Needed: 1,200 small supports a year for the round ends of a warehouse robot. Each holds one edge of an equipment shelf and takes a screw that fastens the outer covers.

Radii are from the robot's vertical axis, heights from the upper face of its steel floor plate, to which the support is fixed for good.
- Covers: their inner face leans inward, from radius 462.4 at height 44, where they begin, to 458.2 at height 97. An M4 screw enters square to it at height 53.
- Bumper rail: inner face at radius 466, from 0 to 37 high.
- Floor plate: a caster's opening, 152 across, lies inward of each support. The nearest, at the rear, has its centre 377.3 out along the support's middle line and 53.5 to one side of it, so its edge reaches radius 441 at 12 to that side.
- Shelf: underside at height 97, M4 screw from above at radius 434.
- Loads: a quarter of a 5 kg shelf, and 200 N inward at the cover screw when someone leans on the robot.
- The covers come off for service, with access from outside only.

Both screws are reached from one side only, so the threads have to be in the bracket. A C-shaped strip of 4 mm S235 gives each M4 a full diameter of thread and welds directly to the floor plate. It is laser-cut, bent twice with 4 mm inner radii, then tapped.

The back leans with the covers and stands 0.2 mm behind them, so the screw pulls them onto a parallel face without bending them much. Foot and top both point inward, since the rail and covers leave no room outside. The top reaches in to radius 422, which puts metal all round the shelf's screw at 434. The foot ends at radius 444, 3 mm short of the nearest caster opening.

I keep the strip 24 wide. Its back is flat and the rail is curved, and over half that width the curve falls only 12² / (2 x 466) = 0.15 mm. Under 200 N the back, taken as a beam 93 mm long, sees about 200 x 93 / 4 / 53 = 88 MPa at the screw's hole, where 20 mm of width remain.

CAD program (OpenSCAD, mm):

```openscad
// Cover bracket. Stands on +x; its back leans with the covers. z = 0 is the ground, 38 below the floor plate's upper face.

$fn = 96;
eps = 0.01;

// radius of the outer cover's outer face at BAND_Z, and how it leans in
BODY_R = 469;
LEAN = 0.08;
BAND_Z = 76;
SKIN = 3;
GLUE = 0.1;
COVER_SCREW_Z = 91;
CLEARANCE = 30;
FLOOR_T = 8;
FLOOR = CLEARANCE + FLOOR_T;
SHELF_Z = 135;
BRACKET_T = 4;
BRACKET_W = 24;
BRACKET_IN = 422;
BRACKET_HOLE_R = 434;
BRACKET_TOE = 444;

// Bow radius of the leaning wall at height z.
function flank(z, inset = 0) = BODY_R - LEAN * (z - BAND_Z) - inset;

function back(z) = [flank(z, 2 * SKIN + GLUE + 0.2 + BRACKET_T / 2), z];

foot = FLOOR + BRACKET_T / 2;
top = SHELF_Z - BRACKET_T / 2;

// A place on the outer cover's round face, angle degrees from -y toward +x, its z axis pointing out of the wall.
module on_wall(angle, z, inset = 0) {
    rotate([0, 0, angle])
        translate([0, -flank(z, inset), z])
            rotate([90 - atan(LEAN), 0, 0])
                children();
}

// A closed bent strip, t thick about the outline through points, with that inner radius.
module folded(points, t, radius) {
    difference() {
        offset(r = radius + t) offset(delta = -radius - t / 2) polygon(points);
        offset(r = radius) offset(delta = -radius - t / 2) polygon(points);
    }
}

module section() {
    far = BRACKET_IN - 10 * BRACKET_T;
    middle = (foot + top) / 2;
    intersection() {
        folded([[far, foot], back(foot), back(top), [far, top]], BRACKET_T, BRACKET_T);
        // the strip ends at the toe below and at the shelf's inner end above
        union() {
            translate([BRACKET_TOE, 0]) square([BODY_R - BRACKET_TOE, SHELF_Z + 1]);
            translate([BRACKET_IN, middle]) square([BODY_R - BRACKET_IN, SHELF_Z + 1 - middle]);
        }
    }
}

difference() {
    rotate([90, 0, 0])
        linear_extrude(BRACKET_W, center = true)
            section();
    translate([BRACKET_HOLE_R, 0, SHELF_Z - BRACKET_T - eps])
        cylinder(r = 4 / 2, h = BRACKET_T + 2 * eps);
    on_wall(90, COVER_SCREW_Z)
        translate([0, 0, -5 * SKIN])
            cylinder(r = 4 / 2, h = 5 * SKIN);
}
```
